On a pallet truck, each fork is welded to the rear of an upright heel plate, and the lifting linkage pulls on the front. This part joins the linkage to the plate at the fork's inner wall. Distances are forward of the plate's front face, heights above the floor with the forks down.
- Heel pin, 22 mm: 33.5 forward, 88.4 high. It pulls forward, away from the plate, with 14 kN.
- Upper link's M12 shoulder screw: 33.5 forward, 538.4 high. Load 2.2 kN.
- The fork's wall behind the plate is 4.8 mm thick and runs from 15 to 85 high.
- A 38 mm tube passes 60 mm from the heel pin's axis and swings 30° above and below level.
- Fixed frame parts stand 84 mm forward; keep 25 mm from them.
- A lifting crank turns 2.9 mm beside the face.
- An 8 mm steel tube for a sensor cable crosses under the part, its axis 24.5 mm forward and 26 mm high.
- 400 a year.

The 14 kN pull should run straight into the fork's wall and not bend the heel plate. So the rib stands in line with that wall and reaches down to 15 mm, backing its whole depth.

It is a single 12.7 mm S355 plate, laser cut. The pin bears with 14,000 / (22 × 12.7) = 50 MPa. The front edge lies 55.5 mm from the heel plate. That leaves 22 mm from the pin's axis to the edge, about 11 mm to the swinging tube and 29 mm to the fixed frame.

Running the same plate up to 560 mm at its front edge, and 575 mm at the heel plate, brings the upper pivot into one part with the lower, and stiffens the heel plate on the way. Below the pin the foot carries the pull down into the wall. It slopes back as less of the pull is left to pass on, and so clears the cable tube by about 3 mm.

The pin hole is pilot drilled and reamed after welding, in line with the lug at the fork's outer wall. The M12 thread is tapped then too.

CAD program (FreeCAD, mm):

```python
"""Heel rib. z is the height above the floor; y runs rearward, with the heel plate's front face at y = HEEL_FRONT (490.47)."""

import math
import FreeCAD as App
import Part
from FreeCAD import Vector


def sin(angle): return math.sin(math.radians(angle))


def cos(angle): return math.cos(math.radians(angle))


WALL = 9.53
THICK = 12.7
LEAD_IN = 0.5  # chamfer at both mouths of a reamed or bored hole
LINK_SCREW = (16, 12, 18, 24, 11, 8, 20)
FORK_UNDER = 15
HEEL_Y = 500
HEEL_FRONT = HEEL_Y - WALL
RIB_FOOT = 5
LEVER_L = 120
LEVER_SWING = 30
CRANK_L = 34.5
CRANK_LEAN = 43
ARM_L, LUG_L, LUG_LEAN, ARM_Z = 132, 34, 19, 31
ROLLER_D = 80
TANDEM_AT = (1345, ROLLER_D / 2)
ARM_AT = (TANDEM_AT[0] - math.sqrt(ARM_L ** 2 - (TANDEM_AT[1] - ARM_Z) ** 2), ARM_Z)
LUG_AT = (ARM_AT[0] - LUG_L * sin(LUG_LEAN), ARM_Z + LUG_L * cos(LUG_LEAN))
LEVER_AT = (353, LUG_AT[1] + CRANK_L * cos(CRANK_LEAN) + LEVER_L * sin(LEVER_SWING))
HEEL_PIN_AT = (LEVER_AT[0] + LEVER_L * cos(LEVER_SWING), LEVER_AT[1] - LEVER_L * sin(LEVER_SWING))
UPPER_RISE = 450
UPPER_AT = [(y, z + UPPER_RISE) for y, z in (LEVER_AT, HEEL_PIN_AT)]
MAIN_PIN_D = 22
X_DIR = Vector(1, 0, 0)


def rounded(points):
    """A polygon whose corners are (y, z) or (y, z, radius)."""
    corners, arcs = [Vector(0, p[0], p[1]) for p in points], []
    for k, point in enumerate(points):
        at, radius = corners[k], point[2] if len(point) > 2 else 0
        if not radius:
            arcs.append((at, None, at))
            continue
        back = (corners[k - 1] - at).normalize()
        on = (corners[(k + 1) % len(points)] - at).normalize()
        half = back.getAngle(on) / 2
        reach = radius / math.tan(half)
        middle = at + (back + on).normalize() * (radius * (1 / math.sin(half) - 1))
        arcs.append((at + back * reach, middle, at + on * reach))
    return joined(arcs)


def joined(arcs):
    edges = []
    for (start, middle, end), following in zip(arcs, [*arcs[1:], arcs[0]]):
        if middle is not None:
            edges.append(Part.Arc(start, middle, end).toShape())
        if (following[0] - end).Length > 1e-5:
            edges.append(Part.LineSegment(end, following[0]).toShape())
    return Part.Face(Part.Wire(edges))


def bore(diameter, span, point):
    """The cutter for a reamed or bored hole across x, with a lead-in at each mouth."""
    radius, (low, high) = diameter / 2, span
    y, z = point
    section = [(low, 0), (high, 0), (high, radius + LEAD_IN), (high - LEAD_IN, radius), (low + LEAD_IN, radius), (low, radius + LEAD_IN), (low, 0)]
    face = Part.Face(Part.makePolygon([Vector(x, y + r, z) for x, r in section]))
    return face.revolve(Vector(0, y, z), X_DIR, 360)


def heel_backing(top, slope):
    """A plate that backs one web of a fork over its whole depth, and carries the heel pin."""
    nose = HEEL_PIN_AT[0] - 22
    profile = rounded([(nose, HEEL_PIN_AT[1] - 16, 20), (HEEL_FRONT - RIB_FOOT, FORK_UNDER), (HEEL_FRONT, FORK_UNDER), (HEEL_FRONT, top + slope), (nose, top, 10)])
    plate = profile.extrude(X_DIR * THICK)
    return plate.cut(bore(MAIN_PIN_D, (0, THICK), HEEL_PIN_AT))


plate = heel_backing(UPPER_AT[1][1] + 22, 15)
plate = plate.cut(Part.makeCylinder(LINK_SCREW[1] / 2, THICK + 2, Vector(-1, *UPPER_AT[1]), X_DIR))

result = plate
Part.show(result)
```
